The cross beam of a gantry robot is a hollow aluminium box, open where it is sawn off. This part closes an end, and customers want to hang a light cable holder there.

- Beam end: 60 x 125 mm outside, with an M5 thread in each corner, 7 mm in from both outer faces.
- The hollow behind is free along the upright middle line.
- The cable holder needs two M5 threads and pulls with no more than 50 N.
- Hands pass close by during wiring, so edges must not cut.
- It should match the beam in outline and withstand indoor air.
- 240 a year are needed, two for each robot.

A flat plate covers the hollow, so it is laser-cut from 5052-H32 sheet to the beam's outline of 60 x 125 mm, with 1 mm corner radii. Tumbling takes the sharpness off the cut edges, and anodising matches it to the beam.

Four 5.5 mm holes on a 46 x 111 mm rectangle meet the corner threads.

The thickness comes from the cable holder. M5 has a pitch of 0.8 mm, so 3.04 mm of sheet holds almost four turns, plenty for 50 N and without loose nuts inside a closed beam. The two threads lie on the upright middle line, 34 mm apart, where screw ends run into the free hollow.

CAD program (CadQuery, mm):

```python
"""Beam plate."""

import cadquery as cq

CLEAR = {3: 3.4, 4: 4.5, 5: 5.5, 6: 6.6, 8: 9, 20: 20.3, 25: 25.3}  # ISO 273 medium; close for the conduit threads
THICK = 3.04
BEAM = (1115, 60, 125)
BEAM_PORT = 7
SPARE_SCREWS = (32, 66)  # in the beam's end plates, for a user's cable holder


def spare_screws():
    return [(0, z - BEAM[2] / 2) for z in SPARE_SCREWS]


plate = (
    cq.Workplane("XY")
    .rect(*BEAM[1:])
    .extrude(THICK)
    .edges("|Z")
    .fillet(1)
    .faces(">Z")
    .workplane(origin=(0, 0, THICK))
    .rarray(BEAM[1] - 2 * BEAM_PORT, BEAM[2] - 2 * BEAM_PORT, 2, 2)
    .hole(CLEAR[5])
    .faces(">Z")
    .workplane(origin=(0, 0, THICK))
    .pushPoints(spare_screws())
    .hole(5)
)

result = plate
```
